Air at up to 600 Pa fills a chamber in each of an air shower's two cabinets, and a lid must close it from above, 400 a year. From the cabinet's chamber face, mid-depth and the lid's underside, it lies between a rail's rear face at 17.2 mm and the outer wall's inner face at 398.8 mm, and between side sheets at ±391.2 mm that rise 20 mm above it, with the filter's wall meeting it from below at 270 mm; the rail has a lip overhead at 26.8 mm. The outer wall comes in two halves, lowered past the lid once it is in place, and their joint is a flange 2.4 mm thick that stands in to 380 mm at mid-depth, with 3 mm inside bends; powder coating can't reach the underside.

The two wall halves decide the lid's outline. Their seam has to travel down past it, so a slot open to the outer edge leaves 1 mm round the seam flange and widens near the wall for the bends. Without it the halves couldn't be lowered; silicone closes the gap after coating.

Otherwise the lid is a shallow tray, 381.6 × 782.4 mm, laser cut and folded from 1.2 mm sheet. Its 20 mm flanges turn up, so the welded laps lie outside the air chamber. They match the height of the side sheets and pass 6.8 mm under the rail's lip.

The filter's wall props the lid at 270 mm, which leaves a free span of 253 mm. Even if the full 600 Pa leaked in there, it would give 0.0006 × 253² / 8 = 4.8 N mm per mm of width, or 20 MPa.

I chose galvanised DX51D because the underside can't count on its powder coat.

The model, in CadQuery:

```python
"""Plenum lid."""

import cadquery as cq

CABINET_W = 400
T = 1.2
CORNER_GAP = 0.2
SKIN_U = CABINET_W - T  # inner face of the outer wall
SEAM_FLANGE, SHELL_R = 20, 3  # the outer wall's seam flange, and the inside radius of its bends
SEAM_PLAY, SEAM_RELIEF = 1, 6.5  # the slot's play round the seam flange, and how far in from the wall's outer face it is widened for the bends
OPENING_Y = 390
REBATE_U = 16
PLENUM_Y = OPENING_Y + T
PLENUM_FLANGE = 20


def middle(span):
    return (span[0] + span[1]) / 2


def channel(plane, across, along, height, t, gap):
    """Folded sheet with a flange up at either side; inside radius: one thickness."""
    bend = 2 * t
    section = (
        cq.Workplane(plane)
        .moveTo(-across, height)
        .lineTo(-across, bend)
        .tangentArcPoint((bend, -bend))
        .lineTo(across - bend, 0)
        .tangentArcPoint((bend, bend))
        .lineTo(across, height)
        .lineTo(across - t, height)
        .lineTo(across - t, bend)
        .tangentArcPoint((-t, -t))
        .lineTo(bend - across, t)
        .tangentArcPoint((-t, t))
        .lineTo(t - across, height)
        .close()
    )
    flanges = (  # the flanges run on into the corners
        cq.Workplane(plane)
        .pushPoints([(s * (across - t / 2), (height + bend) / 2) for s in (1, -1)])
        .rect(t, height - bend)
        .extrude(along - t - gap, both=True)
    )
    return section.extrude(along - bend, both=True).union(flanges)


def pan(length, width, height, t, gap=CORNER_GAP):
    """A tray on z = 0 with four flanges folded up and relieved corners."""
    return channel("XZ", length / 2, width / 2, height, t, gap).union(
        channel("YZ", width / 2, length / 2, height, t, gap)
    )


inner_u = REBATE_U + T
half_y = PLENUM_Y
flange = PLENUM_FLANGE
t = T

seam = (
    cq.Workplane("XY", origin=(CABINET_W, 0, 0))
    .box(2 * (SEAM_FLANGE + SEAM_PLAY), 2 * (T + SEAM_PLAY), 3 * flange)
    .box(2 * SEAM_RELIEF, 2 * (T + SHELL_R), 3 * flange)
)

result = (
    pan(SKIN_U - inner_u, 2 * half_y, flange, t)
    .translate((middle((inner_u, SKIN_U)), 0, 0))
    .cut(seam)
)
```
